A robotic mower's battery sits in a pocket in the chassis floor, and this cover closes the pocket from below and carries the pack. Measured from the floor's underside and the pocket's centre, the mouth is 106.8 x 76.8 mm with 6 mm corners, the pack's base lies 3 mm up inside, and four 2.8 mm pilot holes for 3.5 mm thread-forming screws are at x ±65, y ±26. A foam gasket, 4 mm thick and 5 mm wide, surrounds the mouth and seals when squeezed to 2.6 mm. A pad above the 340 g pack, 40 x 24 mm, of the same foam and squeezed alike, presses it down with 50 N. The carrying handle's legs leave 168 mm of width, and nothing may hang more than 12 mm below the floor. Wet grass, stones and a hose reach it; owners remove it to change the battery. We need 20,000 a year.

The cover has to seal, carry about 150 N and survive stones. Pack and pad press on it with 53 N; the gasket, with 1,860 mm2 to the pad's 960, adds 97 N. Glass-filled PP is stiff and takes up no water, and one moulding can hold all the features.

The plate is 144 x 92 mm and 2.6 mm thick. A rim 6.5 mm deep runs round its outer side, stiffens it and shields the screw heads, which are 2.9 mm high. In all it hangs 11.7 mm below the floor.

Four bosses, 2.6 mm high, meet the floor when the screws are tight. They set the gasket's squeeze at the screws, however hard the owner turns. Between them the plate has to be stiff. With the frame and a rim of only 4 mm it would have about 760 mm4, and at 5,000 MPa a steady 150 N over the 130 mm from screw to screw would bow it 1.1 mm. The foam eases as the gap opens, so about 0.7 mm would remain, and midway the gasket would be squeezed to 3.3 mm instead of 2.6. So the rim is 6.5 mm deep, and two ribs as deep and 1.6 mm thick run lengthwise under the plate, at y ±13. That gives about 1,650 mm4 and a bow of 0.5 mm under the full 150 N. Moulded flat, the plate would still leave the foam at 3.0 mm midway, so it is also arched 0.5 mm toward the floor between the screws, and rim, ribs and frame follow the arch. The load draws it flat, and the gasket is squeezed to about 2.6 mm midway too. The screws lie outside the gasket, so their holes need no seal.

Inside, a frame 5.6 mm high enters the mouth with 0.4 mm of play a side and centres the cover. With 2.6 mm taken up by the gasket gap, its top lies exactly at the pack's base once the load has drawn the plate flat. Three ribs across the frame carry the middle of the pack. Everything stands along the draw, so the mould needs no slides.

The part in CadQuery (millimetres):

```python
"""Battery hatch. Its inner face lies on z = 0 at the screws."""

import math
import cadquery as cq

WALL = 2.6  # usual wall of the mouldings
RIB = 1.6
SCREW_CLEAR = 3.9
SCREW_BOSS = 8.4
FOAM_GAP = 2.6
SUMP_Z = 66
BATTERY_Z = 69
POCKET = (106.8, 76.8, 6)  # the mouth of the battery pocket: width, length, corner
HATCH = (144, 92, 9)
HATCH_Z = SUMP_Z - FOAM_GAP
HATCH_RIM = 6.5  # depth of the rim and of the lengthwise ribs
HATCH_ARCH = 0.5  # rise of the plate midway between the screws, which the load draws flat
HATCH_SCREWS = [(x, y) for x in (-65, 65) for y in (-26, 26)]


def rounded(size, grow=0.0):
    """A rectangle of (width, length, corner radius), grown outward."""
    width, length, radius = size
    return cq.Sketch().rect(width + 2 * grow, length + 2 * grow).vertices().fillet(radius + grow).reset()


def drafted(sketch, root, tip, draft=1.0):
    """A sketch raised or sunk from z = root to z = tip, narrowing on the way."""
    solid = cq.Workplane("XY").placeSketch(sketch).extrude(abs(tip - root), taper=draft)
    if tip < root:
        solid = solid.mirror("XY")
    return solid.translate((0, 0, root))


def rib(length, root, tip, thick=RIB, draft=0.6):
    """A rib along x, centred on the origin in plan, thick at its tip."""
    lean = abs(tip - root) * math.tan(math.radians(draft))
    return (
        cq.Workplane("XY", origin=(0, 0, root))
        .rect(length, thick + 2 * lean)
        .workplane(offset=tip - root)
        .rect(length - 2 * lean, thick)
        .loft(ruled=True)
    )


def arched(low, high):
    """The room between two heights, both raised by the hatch's arch. Short flats follow the curve within 0.02, and it is level at the screws."""
    line = [(-80, 0), *((x, HATCH_ARCH * (1 - (x / 60) ** 2)) for x in range(-60, 61, 20)), (80, 0)]
    side = [(x, z + low) for x, z in line] + [(x, z + high) for x, z in line[::-1]]
    return cq.Workplane("XZ", origin=(0, 50, 0)).polyline(side).close().extrude(100)


seat, under = BATTERY_Z - HATCH_Z, -WALL - HATCH_RIM

# plate, rim and lengthwise ribs, drawn 1 too high and too deep and then cut to the arch
hatch = drafted(rounded(HATCH), 1, under - 1, 0.6)
hatch = hatch.cut(drafted(rounded(HATCH, -2), under - 1, 1 - WALL, 1).intersect(arched(under - 2, -WALL)))
for y in (-13, 13):
    hatch = hatch.union(rib(HATCH[0] - 2, -1, under - 1).translate((0, y, 0)))
hatch = hatch.intersect(arched(under, 0))

# frame and cross ribs, cut to the arch in the same way
frame = drafted(rounded(POCKET, -0.4), 0, seat + 1, 1).cut(drafted(rounded(POCKET, -2.4), seat + 1, 0, 1))
hatch = hatch.union(frame)
for x in (-27, 0, 27):
    cross_rib = rib(POCKET[1] - 2, 0, seat + 1).rotate((0, 0, 0), (0, 0, 1), 90)
    hatch = hatch.union(cross_rib.translate((x, 0, 0)))
hatch = hatch.intersect(arched(under - 1, seat))

bosses = cq.Workplane("XY").pushPoints(HATCH_SCREWS).circle(SCREW_BOSS / 2).extrude(FOAM_GAP, taper=1)
hatch = hatch.union(bosses)
hatch = (
    hatch.copyWorkplane(cq.Workplane("XY", origin=(0, 0, FOAM_GAP)))
    .pushPoints(HATCH_SCREWS)
    .hole(SCREW_CLEAR)
)

result = hatch
```
